A push button 21.8 mm across comes up through this cover on top of a children's camera head, and the cover has to guide it and keep it in. Taking the shell's top face as datum, the button stands 4.7 mm high and travels 1.2 mm, and its 24 mm flange is pushed up against the cover from below with less than 2.5 N; the shell is 31.8 mm square with 7.9 mm corners, and its 1.1 mm top ledges have slots out to x = ±13.4 mm, 12.1 mm long, inside walls at ±14.3 mm. The shell is split into a front and a rear half, which meet at y = 0, across the middle of the slots. Someone may lift the head by its top, with 15 N, and 20,000 covers are needed a year.

A 1.4 mm plate alone is a short guide for a button this wide, so a flared collar adds 1.2 mm to the bore. The bore is 22.2 mm, 0.2 mm clear of the button all round. The button still stands 2.1 mm above the collar, and 0.9 mm when fully pressed, so a finger can always finish the stroke.

The flange overlaps the chamfered lower edge of the bore by 0.6 mm, which is enough to hold the button against its light spring.

Two hooks, 12 mm long, reach down through the slots and catch under the ledges. Their barbs stand 0.7 mm out past the slots, so the cover can't be pressed in from above: its hooks slide into the front half from behind, and the rear half then closes round them. Lifted with 15 N, each carries 7.5 N, which puts about 4 N/mm² on its 1.0 mm thick stem. Their stems start at x = 12.3 mm, 0.3 mm outside the flange.

It is moulded in ABS. The barbs are undercuts and cost two small slides.

The model, in FreeCAD:

```python
"""Top cap."""

import math
import FreeCAD as App
import Part
from FreeCAD import Vector

PITCH = 16
GAP = 0.2  # every outline is this much under its grid size
CORNER_R = (PITCH - GAP) / 2
DRAFT = 0.5  # degrees by which the shell's ledges fall from its middle toward front and rear
SLOPE = math.tan(math.radians(DRAFT))
LEAD_IN = 0.3
SEAM_Z = 43.6
CAP_T = 1.4
CAP_EDGE_R = 0.4
COLLAR_H = 1.2
COLLAR_D = 23.2
COLLAR_FOOT_D = 26
BUTTON_D = 21.8
LEDGE = 1.1  # thickness of the shell's top ledges, under which the barbs catch
HOOK_L, BARB_T, BARB_X = 12, 1, 14.1
CAP_HOOK_X = (12.3, 13.3)
CAP_HOOK_Z = SEAM_Z - LEDGE - HOOK_L / 2 * SLOPE
BUTTON_PLAY = 0.2


def outline(columns, rows):
    """Plan of a block on the stud grid: a rounded rectangle."""
    width, length = columns * PITCH - GAP, rows * PITCH - GAP
    x, y = width / 2 - CORNER_R, length / 2 - CORNER_R
    corners = [
        Part.makeCircle(CORNER_R, Vector(cx, cy, 0), Vector(0, 0, 1), angle, angle + 90)
        for cx, cy, angle in ((x, y, 0), (-x, y, 90), (-x, -y, 180), (x, -y, 270))
    ]
    edges = []
    for i, corner in enumerate(corners):
        previous = corners[i - 1]
        edges.append(Part.makeLine(previous.valueAt(previous.LastParameter), corner.valueAt(corner.FirstParameter)))
        edges.append(corner)
    return Part.Face(Part.Wire(edges))


def hooks(stem, root, catch):
    """Two hooks that stand off the height root, with barbs that point outward and bear at the height catch."""
    end = catch + math.copysign(BARB_T, catch - root)
    y = HOOK_L / 2
    pair = []
    for side in (1, -1):
        blocks = []
        for x, start, stop in ((stem[1], root, catch), (BARB_X, catch, end)):
            plan = [
                (stem[0], -y),
                (x - LEAD_IN, -y),
                (x, -y + LEAD_IN),
                (x, y - LEAD_IN),
                (x - LEAD_IN, y),
                (stem[0], y),
                (stem[0], -y),
            ]
            wire = Part.makePolygon([Vector(side * px, py, min(start, stop)) for px, py in plan])
            blocks.append(Part.Face(wire).extrude(Vector(0, 0, abs(stop - start))))
        pair.append(blocks[0].fuse(blocks[1]).removeSplitter())
    return pair


bore = BUTTON_D / 2 + BUTTON_PLAY

cap = outline(2, 2).extrude(Vector(0, 0, CAP_T))
cap = cap.makeFillet(CAP_EDGE_R, [e for e in cap.Edges if e.CenterOfMass.z > CAP_T - 0.001])

# flared collar round the button
foot = Vector(COLLAR_FOOT_D / 2, 0, CAP_T)
rim = Vector(COLLAR_D / 2, 0, CAP_T + COLLAR_H)
flare_r = 1.5 * COLLAR_H
chord = rim - foot
sagitta = flare_r - math.sqrt(flare_r**2 - (chord.Length / 2) ** 2)
inward = Vector(-chord.z, 0, chord.x) * (1 / chord.Length)
flare = Part.Arc(foot, (foot + rim) * 0.5 + inward * sagitta, rim).toShape()
sides = Part.makePolygon([rim, Vector(BUTTON_D / 2, 0, CAP_T + COLLAR_H), Vector(BUTTON_D / 2, 0, CAP_T), foot])
profile = Part.Face(Part.Wire([flare] + sides.Edges))
collar = profile.revolve(Vector(0, 0, 0), Vector(0, 0, 1), 360)

cap = cap.multiFuse([collar] + hooks(CAP_HOOK_X, 0, CAP_HOOK_Z - SEAM_Z))
cap = cap.cut(Part.makeCylinder(bore, CAP_T + COLLAR_H))
cap = cap.cut(Part.makeCone(bore + LEAD_IN, bore, LEAD_IN))

result = cap.removeSplitter()
Part.show(result)
```
